One piece must line up all the optics of a handheld microscope probe. X is the optical axis, Y up; sizes in mm.

- Barrel: Ø7.94 shank, x=-17.3 to -8.3, its end chamfered 0.25, bonded; brings 50 N along X and 30 N down at x=-35.5
- Lens carriage: Ø6.94 from x=-5.9 to 29.25, then Ø10.4; slides ±1.3. Its Ø2 pin points up at x=31.25 and mustn't turn
- Cam: Ø18.6, turning on y=8.2 about an M3 post at x=25
- Splitter mount: Ø11.42, front face x=42, M3 lock screw from above at x=44.7
- Lamp holder: Ø7.42, from below at x=53.5, inner end y=-6.7; stray light continues upward
- Filter: Ø12x2
- Camera: on x=76, M1.6 screws at y=0.33, z=±7.8
- Cap: grips Ø18.4, x=-9 to -1.8
- Housing: bore Ø19.6; 1.1 rib at x=6.5; bosses at z=±4.5 round an M1.6 screw at (17.5, 5)
- Dimmer: Ø12.8 at (36, -14.4).

I make it from 6061-T6 bar, turned and milled, then anodised black against stray light.

The bores step up towards the rear: 7, 10.8, 11.5 and 12.1 mm. Carriage, mount and filter therefore all go in from behind, and the step at x = 42 locates the mount. The 7 mm guide is reamed, leaving 0.06 mm for the carriage. The barrel gets its own 8 mm bore in front and stops on the guide's edge, which takes the 50 N at about 10 MPa.

A slot 2.05 mm wide and 5.05 mm long keeps the pin upright, with 0.2 mm spare at each end of its travel. The flat deck at y = 8.2 carries the cam. Two side flats meet the housing's bosses, and a 1.5 mm groove takes its rib. The outside narrows to 15 mm at x = 36, 0.5 mm clear of the dimmer. Opposite the lamp, a blind 5.5 mm hole swallows the stray light.

CAD program (OpenSCAD, mm):

```openscad
// Chassis.

$fn = 96;
eps = 0.01;

SCREW_D = 1.6;
SEAT_Z = 4.5;  // the front bosses clamp the chassis on two flats
SCREWS = [[17.5, 5, SEAT_Z, 16], [24.8, -15.2, 0, 8], [103.3, -7, 0, 8], [94.6, -14.8, 0, 8]];  // x, y, boss face, length
SCREW_HOLE = 1.9;
FRONT_RIB_X = 6.5;
NECK_X = -17.3;
NECK_R = 5.7;
NECK_ROUND = 1;
CAP_SEAT_X = -9;
CAP_SEAT_R = 9.2;
CAP_SEAT_ROUND = 1.5;
COLLAR_X = -1.8;
CHASSIS_R = 9.7;
LOCK_X = 44.7;
LOCK_D = 3;
CHASSIS_END = 76;
GROOVE_W = 1.5;
GROOVE_R = 8.2;
WAIST_L = 10;
WAIST_R = 7.5;
GUIDE_D = 7;
ROOM_X = 27.5;
ROOM_D = 10.8;
MOUNT_D = 11.5;
DECK_X = 12;
DECK_Y = 8.2;
FLAT_L = 12;
FLAT_Y = 1.8;
FLAT_CORNER = 2.6;
SPLIT_X = 53.5;
LAMP_HOLE = 7.5;
LAMP_SEAT_Y = -6.7;
TRAP_D = 5.5;
TRAP_Y = 7.5;
CAMERA_Y = 0.33;  // the slanted splitter shifts the image by CAMERA_Y
CAMERA_HOLE_Z = 7.8;
CAMERA_TAP = 4;
COATED_FIT = 0.08;
TIP_X = -35.5;
TIP_L = 15.6;
BARREL_D = 8;
FLANGE_T = 1.3;
SHANK_L = 10.3;
FLANGE_X = TIP_X + TIP_L;
BARREL_END = FLANGE_X + FLANGE_T + SHANK_L;
WHEEL_X = 25;
TRACK_R = 6.3;
TRACK_W = 2.1;
PIN_D = 2;
PIN_SLOT_L = 3;
PIN_SLOT_W = 2.05;
PIN_X = WHEEL_X + TRACK_R - (TRACK_W - PIN_D) / 2;  // a spring holds the carriage's pin on the inner flank of the cam's track
MOUNT_X = 42;
FILTER_D = 12;
FILTER_SEAT = 4.2;
LAMP_DEEP = CHASSIS_R + LAMP_SEAT_Y + (LAMP_HOLE - COATED_FIT) / 2 / tan(59);  // the holder's rim rests in the drill's cone
DIMMER_X = 36;

// What a drill takes out: from z = 0 up to its 118 degree point.
module drilled(d, depth) {
    rotate_extrude()
        polygon([[0, -eps], [d / 2, -eps], [d / 2, depth - d / 2 / tan(59)], [0, depth]]);
}

module body() {
    g = FRONT_RIB_X - GROOVE_W / 2;
    w = DIMMER_X - WAIST_L / 2;
    step = 360 / $fn;

    // radius, x
    rotate([0, 90, 0])
        rotate_extrude()
            polygon([
                [0, NECK_X],
                [NECK_R, NECK_X],
                for (a = [0:step:90])
                    [NECK_R + NECK_ROUND * (1 - cos(a)), CAP_SEAT_X - NECK_ROUND * (1 - sin(a))],
                for (a = [0:step:90])
                    [CAP_SEAT_R - CAP_SEAT_ROUND * (1 - sin(a)), CAP_SEAT_X + CAP_SEAT_ROUND * (1 - cos(a))],
                [CAP_SEAT_R, COLLAR_X],
                [CHASSIS_R, COLLAR_X],
                [CHASSIS_R, g],
                [GROOVE_R, g],
                [GROOVE_R, g + GROOVE_W],
                [CHASSIS_R, g + GROOVE_W],
                [CHASSIS_R, w],
                [WAIST_R, w],
                [WAIST_R, w + WAIST_L],
                [CHASSIS_R, w + WAIST_L],
                [CHASSIS_R, CHASSIS_END],
                [0, CHASSIS_END]
            ]);
}

module bores() {
    // diameter, start, end
    for (b = [
        [BARREL_D, NECK_X - eps, BARREL_END],
        [GUIDE_D, NECK_X - eps, ROOM_X + eps],
        [ROOM_D, ROOM_X, CHASSIS_END + eps],
        [MOUNT_D, MOUNT_X, CHASSIS_END + eps],
        [FILTER_D + 0.1, CHASSIS_END - FILTER_SEAT, CHASSIS_END + eps]
    ])
        translate([b[1], 0, 0])
            rotate([0, 90, 0])
                cylinder(d = b[0], h = b[2] - b[1]);
}

difference() {
    body();
    bores();

    // deck under the cam
    translate([DECK_X, DECK_Y, -CHASSIS_R])
        cube([DIMMER_X - DECK_X, 3, 2 * CHASSIS_R]);

    // flats for the shells' bosses
    for (side = [1, -1])
        translate([SCREWS[0][0], FLAT_Y, side * (SEAT_Z + 5)])
            rotate([-90, 0, 0])
                linear_extrude(10)
                    offset(r = FLAT_CORNER)
                        offset(delta = -FLAT_CORNER)
                            square([FLAT_L, 10], center = true);

    // keeps the follower pin from turning
    translate([PIN_X, 0, 0])
        rotate([-90, 0, 0])
            linear_extrude(10)
                hull()
                    for (side = [1, -1])
                        translate([side * PIN_SLOT_L / 2, 0])
                            circle(d = PIN_SLOT_W);

    // M3, for the cam post and the set screw
    for (p = [[WHEEL_X, DECK_Y], [LOCK_X, CHASSIS_R]])
        translate([p[0], p[1] + eps, 0])
            rotate([90, 0, 0])
                cylinder(d = LOCK_D, h = DECK_Y + eps);

    translate([SCREWS[0][0], SCREWS[0][1], 0])
        cylinder(d = SCREW_HOLE, h = 4 * CHASSIS_R, center = true);

    // the lamp holder's seat, and the light trap opposite
    for (hole = [[LAMP_HOLE, LAMP_DEEP], [TRAP_D, CHASSIS_R + TRAP_Y]])
        translate([SPLIT_X, -CHASSIS_R, 0])
            rotate([-90, 0, 0])
                drilled(hole[0], hole[1]);

    for (side = [1, -1])
        translate([CHASSIS_END, CAMERA_Y, side * CAMERA_HOLE_Z])
            rotate([0, -90, 0]) {
                translate([0, 0, -eps])
                    cylinder(d = SCREW_D, h = CAMERA_TAP + eps);  // M1.6
                drilled(SCREW_D - 0.35, CAMERA_TAP + 1.5);
            }
}
```
